Each load wheel of a warehouse truck turns on a fixed axle that stands out from a 25 mm steel cheek and carries 18.5 kN at 74.5 mm from the cheek's face. The cheek offers a 40 mm bore and four M12 threads on an 86 mm circle. Measured from its face, the wheel begins at 32 mm, a 60 x 80 x 8 lip seal sits at 33 to 41, two tapered bearings of 50 mm bore at 42 to 62 and 80 to 100, and a 10 mm self-locking shaft nut M45x1.5 after them; the wheel's cap leaves room up to 120 mm. The truck runs indoors, and 300 axles are needed a year.

The axle is a cantilever, so the largest diameter belongs at the cheek. I turn it in one piece with its flange from 42CrMo4, used as delivered.

A 16 mm flange, 114 mm across, takes the four screws. Their heads are 12 mm high and end at 28 mm, which leaves 4 mm to the turning wheel. A 15 mm spigot in the cheek's bore centres the axle and takes the shear.

From the flange to 42 mm the shaft is 60 mm thick. It is the seal's running surface, and its end is the shoulder for the first bearing. Bending at the flange is 18.5 kN x 58.5 mm on 21,200 mm³, or 51 MPa. Where the shaft steps down to 50 mm it is 49 MPa, so the two sections are evenly used. A fatigue crack would start at a sharp inner corner there. So the corner at the flange has a radius of 2 mm, for which the screw heads leave 4 mm, and the one at the bearing 0.8 mm, as the bearing's own corner clears 1 mm. With these radii the stress peaks at about 2.4 times the bending stress at the flange and 2.8 times at the bearing, or some 120 and 140 MPa, which 42CrMo4 bears for any number of loads.

The axle ends at 114 mm, inside the cap. A relief groove before the thread lets the nut press on the bearing.

CAD program (build123d, mm):

```python
"""Stub axle."""

import math
from build123d import *

def sin(angle):
    return math.sin(math.radians(angle))


def cos(angle):
    return math.cos(math.radians(angle))


def polar(radius, angle):
    return radius * cos(angle), radius * sin(angle)


def circle_of(count, diameter, first=0):
    return [polar(diameter / 2, first + k * 360 / count) for k in range(count)]


WALL_T = 10
BODY_X = 438
INSIDE_X = BODY_X - WALL_T
TAPER_BEARING = (50, 80, 20)       # 32010 X
BEARING_X = (470, 508)
HUB_SEAL = (60, 80, 8)             # DIN 3760
AXLE_FLANGE, AXLE_SPIGOT, AXLE_BOLTS = (114, 16), (40, 15), circle_of(4, 86, 45)
CLEAR = {3: 3.4, 4: 4.5, 5: 5.5, 6: 6.6, 8: 9, 10: 11, 12: 13.5, 16: 17.5, 20: 22}


def on(place, points, height=0, under=False):
    """Places at points of a face, looking out of it or, if under, the other way."""
    return [place * Pos(*p, height) * Rot(180 * under, 0, 0) for p in points]


HERE = Location()


def outline(points, mode=Mode.ADD):
    """Adds a polygon to the open sketch; a third number rounds that corner."""
    with BuildSketch(mode=Mode.PRIVATE) as shape:
        turning = sum(a[0] * b[1] - a[1] * b[0] for a, b in zip(points, [*points[1:], points[0]]))
        Polygon(*[p[:2] for p in points][::1 if turning > 0 else -1], align=None)
        for x, y, radius in (p for p in points if len(p) > 2):
            fillet(shape.vertices().sort_by_distance((x, y))[0], radius)
    add(shape.sketch, mode=mode)


def turned(profile, place=HERE, mode=Mode.ADD):
    """Revolves (diameter, z) points about the z axis of a place; a third number rounds that corner."""
    with BuildSketch(Plane.XZ, mode=Mode.PRIVATE) as section:
        outline([(p[0] / 2, *p[1:]) for p in profile])
    add(place * revolve(section.sketch, Axis.Z, mode=Mode.PRIVATE), mode=mode)


def cut(profile, places, own):
    """Cuts a round feature at places of the truck, in a piece that stands at own."""
    with BuildPart(mode=Mode.PRIVATE) as tool:
        turned(profile)
    with Locations(*[own.inverse() * p for p in places]):
        add(tool.part, mode=Mode.SUBTRACT)


def drilled(places, diameter, depth, own=HERE):
    cut([(0, 1), (diameter, 1), (diameter, -depth), (0, -depth)], places, own)


seat, end, collar = TAPER_BEARING[0], BEARING_X[1] + TAPER_BEARING[2] - INSIDE_X, BEARING_X[0] - INSIDE_X
spigot, length = AXLE_SPIGOT[0] - 0.05, AXLE_SPIGOT[1]
flange_r, shoulder_r = 2, 0.8      # of the inner corners, against fatigue; the bearing's own corner clears 1
with BuildPart() as axle:
    turned([(0, -length), (spigot - 2, -length), (spigot, 1 - length), (spigot, 0), (AXLE_FLANGE[0], 0), (AXLE_FLANGE[0], AXLE_FLANGE[1] - 1), (AXLE_FLANGE[0] - 2, AXLE_FLANGE[1]),
            (HUB_SEAL[0], AXLE_FLANGE[1], flange_r), (HUB_SEAL[0], collar - 1), (HUB_SEAL[0] - 1, collar), (seat, collar, shoulder_r), (seat, end - 1.5), (seat - 1, end - 1), (seat - 7.5, end - 1), (seat - 7.5, end + 2), (seat - 5, end + 2), (seat - 5, end + 12.5), (seat - 8, end + 14), (0, end + 14)])
    drilled(on(HERE, AXLE_BOLTS, AXLE_FLANGE[1]), CLEAR[12], AXLE_FLANGE[1])

result = axle.part
```
